Users of a laser chiller open and close its coolant tank by hand with this closure. It screws on a neck with a 32 × 4.23 closure thread that runs 13.5 mm down from the rim, and the rim stands 22.9 mm above the case's roof, which the closure must not touch. A rubber disc, 32.6 mm across and 2 mm thick, is held inside it and seals on the rim against splashing water, plain or with glycol, and the slight pressure of warm air. 2,000 a year.

Polypropylene stands up to all the coolants and slides well on a plastic thread, so I mould the cap in it. The inside thread is formed by a core that unscrews.

It is 39 mm across, large enough to turn by hand, and 22 mm high. The top is 2.5 mm thick and the sides about 3 mm. The rubber disc is a little wider than the 32 mm bore, so it stays in by its own grip.

The thread covers about 8.6 mm below the disc, two turns. The neck's thread goes on a full turn further, so the disc always meets the rim first. Below the thread the bore opens to about 33 mm and guides the cap on. The lower edge ends 18 mm under the rim, 5 mm clear of the roof. Eighty-four fine ribs, 0.15 mm deep, give wet fingers a grip and still let the cap draw straight from the mould.

The part in CadQuery (millimetres):

```python
"""Filler cap. z = 0 is its lower edge, 5 mm above the case's roof; the top is at +z.

CAP_Z and NECK_TOP are the heights of that edge and of the neck's rim above the surface that the chiller stands on.
"""

import math

import cadquery as cq

NECK_D = 32
CAP_Z, CAP_D, CAP_H, CAP_RIBS, RIB_H = 351, 39, 22, 84, 0.15
CAP_TOP = 2.5
CAP_THREAD_L = 9
LINER_T = 2
LINER_SQUEEZE = 0.4
NECK_TOP = CAP_Z + CAP_H - CAP_TOP - LINER_T + LINER_SQUEEZE

r, ribs = CAP_D / 2, 2 * CAP_RIBS


def ribbed(crest):
    points = []
    for k in range(ribs):
        radius = crest - RIB_H * (k % 2)
        angle = 2 * math.pi * k / ribs
        points.append((radius * math.cos(angle), radius * math.sin(angle)))
    return points


grip = (
    cq.Workplane("XY", origin=(0, 0, 2))
    .polyline(ribbed(r - 0.1)).close()
    .workplane(offset=CAP_H - 1.5 - 2)
    .polyline(ribbed(r - 0.5)).close()
    .loft(ruled=True)
)

result = (
    grip
    .union(cq.Workplane(obj=cq.Solid.makeCone(r, r - 0.05, 2)))
    .union(cq.Workplane("XY").circle(r - 0.8).extrude(CAP_H))
    .faces(">Z").edges().fillet(1.2)
    .cut(cq.Workplane("XY").circle(NECK_D / 2).extrude(CAP_H - CAP_TOP))
    .cut(cq.Workplane(obj=cq.Solid.makeCone(
        NECK_D / 2 + 0.6, NECK_D / 2 + 0.4, NECK_TOP - CAP_Z - CAP_THREAD_L
    )))
)
```
